Each of our 150 hoists a year has a gearmotor on one side of its frame and mains electrics on the other, and we want one cover design for both sides, so 300 covers. From the drum's axis, the frame's side face reaches 110 mm forward, 108.5 back, 208 up and 145 down, and offers M4 threads on both flanks, 18 mm out from the face, at 75 below and 120 above the axis. They are in brackets whose outer faces start 105 mm to either side of the axis and lean inward by 5 degrees. The motor needs 257 mm of depth within 76 mm of the axis, with plugs down to 95 below; the electrics need 264 mm, and at their far end reach from 115 below to 58 above and 60 to either side. A fan with a 56 mm opening has to get its air through the cover, which must not feed a fire.

Three hundred a year won't pay for an injection mould, so the cover is vacuum-formed in flame-retardant ABS over a raised tool, then trimmed and drilled in a jig. Its wall is drawn 3 mm thick, but the sheet must start at 8 mm: clamped 50 mm outside the mouth all round, 0.14 m² of sheet stretches to 0.36 m², which thins 8 mm to about 3 on average, and would thin 3 mm to 1.2. The sheet is blown into a bubble before the tool rises, so that the walls near the mouth, which hold the screws, don't thin much more than the rest.

It is 295 mm deep, which clears the electrics by 26 mm. Every wall leans so that it leaves the tool: 5 degrees at the flanks and 3 below. The top falls at 26 degrees, since the contents are low at the far end, and still passes about 17 mm over the electrics there. A raised band, 2 mm high and 8 mm wide, stiffens the mouth.

Both flanks have the same two screw holes, so the cover fits either side of the frame when turned half round. Large sunk panels keep the flanks from drumming.

Forty-five 10 mm holes in one panel give 35 cm² for air, against the fan's 25 cm².

The model, in FreeCAD:

```python
"""Hoist cover. z is the drum's axis, from the frame's side face outward; y is up."""

import FreeCAD as App
import Part
from FreeCAD import Vector
from math import cos, radians, sin, tan

CLEAR = {3: 3.4, 4: 4.5, 5: 5.5, 6: 6.6, 8: 9, 10: 11, 12: 13.5, 16: 17.5, 20: 22}
HOIST_TOP = 208
HOIST_BOTTOM = -145
COVER_L, COVER_WALL, COVER_HALF, COVER_PLAY = 295, 3, 108, 0.5
COVER_DRAFT = {"side": 5, "top": 26, "bottom": 3}
COVER_R = {"top": 25, "bottom": 40, "end": 20}
COVER_RIM, RIM_W, RIM_RAMP = 2, 8, 5  # the raised band round the mouth: height, width and ramp
COVER_SCREWS_Z, COVER_SCREW_IN = (-75, 120), 18
COVER_VENTS, COVER_VENT_D = [(u, v) for u in range(-90, 55, 18) for v in range(-36, 37, 18)], 10  # in one sunk panel


def outline(side, low, high, r_low, r_high, z):
    """A rectangle from -side to side and from low to high, with rounded corners, at height z."""
    corners = [
        (side - r_low, low + r_low, r_low, -90),
        (side - r_high, high - r_high, r_high, 0),
        (r_high - side, high - r_high, r_high, 90),
        (r_low - side, low + r_low, r_low, 180),
    ]
    arcs = [Part.makeCircle(r, Vector(x, y, z), Vector(0, 0, 1), a, a + 90) for x, y, r, a in corners]
    edges = []
    for arc, following in zip(arcs, arcs[1:] + arcs[:1]):
        edges += [arc, Part.makeLine(arc.Vertexes[-1].Point, following.Vertexes[0].Point)]
    return Part.Wire(edges)


def facing(at, way):
    """A place whose z axis points that way."""
    return App.Placement(at, App.Rotation(Vector(0, 0, 1), way))


def cover_wall(name, z, inset=0.0):
    """How far that wall of a cover lies from the drum's axis, z from the mouth and inset under the skin."""
    mouth = {"side": COVER_HALF, "top": HOIST_TOP - COVER_PLAY, "bottom": -HOIST_BOTTOM - COVER_PLAY}[name]
    draft = radians(COVER_DRAFT[name])
    return mouth - z * tan(draft) - inset / cos(draft)


def hollow(w, h, depth, place, inset):
    """A shallow pressed hollow whose floor lies on the place's xy plane; its flanks rise at 25 degrees."""
    spread, grow = depth / tan(radians(25)), 2 * inset * tan(radians(25 / 2))
    w, h = w + grow, h + grow
    r = min(h / 2 - 0.5, 12)
    floor = outline(w / 2, -h / 2, h / 2, r, r, 0)
    brim = outline(w / 2 + spread, -h / 2 - spread, h / 2 + spread, r + spread, r + spread, depth)
    return Part.makeLoft([floor, brim], True, True).transformed(place.toMatrix())


def cover_panel(side, inset=0.0):
    """The floor of that side's sunk panel, which runs out toward the end."""
    lean = radians(COVER_DRAFT["side"] - 1.5)
    x_dir = Vector(-side * sin(lean), 0, cos(lean))
    z_dir = Vector(side * cos(lean), 0, sin(lean))
    origin = Vector(side * (cover_wall("side", 160, inset) - 2), -25, 160)
    return App.Placement(origin, App.Rotation(x_dir, z_dir.cross(x_dir), z_dir, "ZXY"))


def cover_ring(z, inset):
    """The section of a cover, z from its mouth."""
    side, top, bottom = (cover_wall(name, z, inset) for name in ("side", "top", "bottom"))
    upper, lower = COVER_R["top"] - inset, COVER_R["bottom"] - inset
    return outline(side, -bottom, top, lower, upper, z)


def cover_body(inset):
    """The solid of a cover, inset under its skin; it runs on past the mouth."""
    ends = (-40, COVER_L - inset)

    def wall(name, sign):
        return [(sign * cover_wall(name, z, inset), z) for z in ends[::sign]]

    points = [Vector(-2 * COVER_HALF, y, z) for y, z in wall("top", 1) + wall("bottom", -1)]
    body = Part.Face(Part.makePolygon(points + points[:1])).extrude(Vector(4 * COVER_HALF, 0, 0))
    points = [Vector(x, -2 * HOIST_TOP, z) for x, z in wall("side", 1) + wall("side", -1)]
    body = body.common(Part.Face(Part.makePolygon(points + points[:1])).extrude(Vector(0, 4 * HOIST_TOP, 0)))

    for name, side in (("top", 1), ("bottom", -1)):
        corners = [e for e in body.Edges if e.BoundBox.ZLength > COVER_L and side * e.CenterOfMass.y > 0]
        body = body.makeFillet(COVER_R[name] - inset, corners)
    end = max(body.Faces, key=lambda f: f.CenterOfMass.z)
    body = body.makeFillet(COVER_R["end"] - inset, end.Edges)

    rings = [
        cover_ring(z - inset * COVER_RIM / RIM_RAMP, inset + s * COVER_RIM)
        for z, s in ((ends[0], -1), (RIM_W, -1), (RIM_W + 2 * RIM_RAMP, 1))
    ]
    body = body.fuse(Part.makeLoft(rings, True, True)).removeSplitter()

    for s in (1, -1):
        body = body.cut(hollow(210, 110, 8, cover_panel(s, inset), inset))
    return body.cut(hollow(100, 3, 4, App.Placement(Vector(0, 0, ends[1] - 2.5), App.Rotation()), inset))


def cover_screw_places():
    draft = radians(COVER_DRAFT["side"])
    return [
        facing(Vector(s * cover_wall("side", COVER_SCREW_IN), z, COVER_SCREW_IN), Vector(s * cos(draft), 0, sin(draft)))
        for s in (1, -1)
        for z in COVER_SCREWS_Z
    ]


def cover_vent_places():
    return [cover_panel(1) * App.Placement(Vector(u, v, 0), App.Rotation()) for u, v in COVER_VENTS]


def hole(d, place):
    """A drill through the wall at that place."""
    drill = Part.makeCylinder(d / 2, 4 * COVER_WALL, Vector(0, 0, -2 * COVER_WALL))
    return drill.transformed(place.toMatrix())


cover = cover_body(0).cut(cover_body(COVER_WALL))
cover = cover.cut(Part.makeBox(4 * COVER_HALF, 4 * HOIST_TOP, 100, Vector(-2 * COVER_HALF, -2 * HOIST_TOP, COVER_PLAY - 100)))
holes = [hole(CLEAR[4], place) for place in cover_screw_places()]
holes += [hole(COVER_VENT_D, place) for place in cover_vent_places()]

result = cover.cut(holes)
Part.show(result)
```
